When a lineman swings a fuse tube shut with a long stick, its end arrives off-centre. This part centres it, stops it and gives its latch something to hold. It stands on a flat steel shelf 50 mm wide. Heights are from the shelf, distances from the part's face on the hinge side.

- The tube's end ferrule is 32 mm across and must stop with its axis 52 mm up.
- A contact cap, also 32 across, starts 6 mm behind the face. It comes down from above, up to 20 mm off the middle.
- Two latch noses lie 16.5 to 21.5 mm either side of the middle and reach 5 mm past the face. They turn about an axis 28 mm up and 28 mm in front; their tops lie 53.7 mm from it. Once in, they must be held down with about 1 mm of play.
- The stick may pull up with 200 N.
- Outdoors in rain and salt; 3,000 a year.

One flat plate can do all three jobs if its notch is shaped for them. I use 4 mm S235, which leaves 2 mm to the cap, cut by laser, bent once, welded to the shelf and galvanised.

The notch floor is at 52 − 16 = 36 mm and stops the ferrule. The throat at the top is 34 wide, 1 mm clear on each side. Below it the notch opens to 48, which leaves two shoulders at 75 mm. The nose tops reach 73.8 at the face, so they have about 1 mm of play.

At 200 N each shoulder takes 100 N, 4.75 mm from its root. Even counting only the 5 mm of height below the bend, that is 475 / (4 × 5² / 6) = 28.5 MPa from the lift.

The foot works harder. The noses press square to their arcs, so when they lift with 200 N they also push the plate back with 200 × 28 / 45.8 = 122 N, 75 mm above the shelf. The lift itself acts at the face, 2 mm off the plate's middle. Across the 32 mm wide foot that makes (122 × 75 + 200 × 2) / (32 × 4² / 6) = 112 MPa, under half of the 235 MPa at which S235 yields.

Above the throat the plate leans back 45° and splits into two horns. Their inner edges spread to about 44 mm from the middle, so a cap 20 mm off, with its edge at 36, still lands between them.

CAD program (OpenSCAD, mm):

```openscad
// Guide plate. Its notch stops the closing tube, its shoulders keep the latch, its horns lead the tube in.

$fn = 96;

ARM_T = 6;
SHELF_Z = 598;
TUBE_Z = 656;
FERRULE_D = 32;
GUIDE_T = 4;
GUIDE_R = 5;
GUIDE_H = 80;
HORN_LEAN = 45;
// notch and shoulders
GUIDE_FOOT = 32;
GUIDE_W = 70;
THROAT = 34;
NOTCH_W = 48;
KEEPER_Z = 679;

rest = TUBE_Z - FERRULE_D / 2 - SHELF_Z - ARM_T;
keeper = KEEPER_Z - SHELF_Z - ARM_T;
eps = 0.01;

function xy(c) = [c[0], c[1]];
function unit(v) = v / norm(v);

// Points of the arc of radius r that rounds corner p, between unit directions u (back) and v (ahead).
function arc(p, u, v, r) =
    let (half = acos(u * v) / 2,
         centre = p + unit(u + v) * r / sin(half),
         from = p + u * r / tan(half) - centre,
         start = atan2(from[1], from[0]),
         sweep = sign(cross(v, u)) * (180 - 2 * half),
         n = ceil($fn * abs(sweep) / 360))
    [for (i = [0:n]) centre + r * [cos(start + sweep * i / n), sin(start + sweep * i / n)]];

// A face through corners [x, y] or [x, y, radius].
module outline(corners) {
    n = len(corners);
    polygon([
        for (i = [0:n - 1])
            let (c = corners[i],
                 p = xy(c),
                 u = unit(xy(corners[(i + n - 1) % n]) - p),
                 v = unit(xy(corners[(i + 1) % n]) - p))
            each (len(c) > 2 ? arc(p, u, v, c[2]) : [p])
    ]);
}

module half_plate() {
    translate([-GUIDE_T, 0, 0])
        rotate([90, 0, 90])
            linear_extrude(GUIDE_T)
                outline([
                    [-eps, 0],
                    [GUIDE_FOOT / 2, 0],
                    [GUIDE_FOOT / 2, rest - 18, 8],
                    [GUIDE_W / 2, rest + 4, 10],
                    [GUIDE_W / 2, GUIDE_H + eps],
                    [THROAT / 2, GUIDE_H + eps],
                    [THROAT / 2, keeper],
                    [NOTCH_W / 2, keeper, 1],
                    [NOTCH_W / 2, rest + 14, 6],
                    [8, rest, 6],
                    [-eps, rest]
                ]);

    translate([-GUIDE_T - GUIDE_R, 0, GUIDE_H]) {
        // bend
        rotate([90, 0, 0])
            rotate_extrude(angle = HORN_LEAN)
                translate([GUIDE_R, -GUIDE_W / 2])
                    square([GUIDE_T, (GUIDE_W - THROAT) / 2]);

        // horn
        rotate([0, -HORN_LEAN, 0])
            translate([GUIDE_R, 0, 0])
                rotate([90, 0, 90])
                    linear_extrude(GUIDE_T)
                        outline([
                            [THROAT / 2, 0],
                            [THROAT / 2, -eps],
                            [GUIDE_W / 2, -eps],
                            [GUIDE_W / 2, 0],
                            [55, 16, 7],
                            [44, 29, 7]
                        ]);
    }
}

union() {
    half_plate();
    mirror([0, 1, 0]) half_plate();
}
```
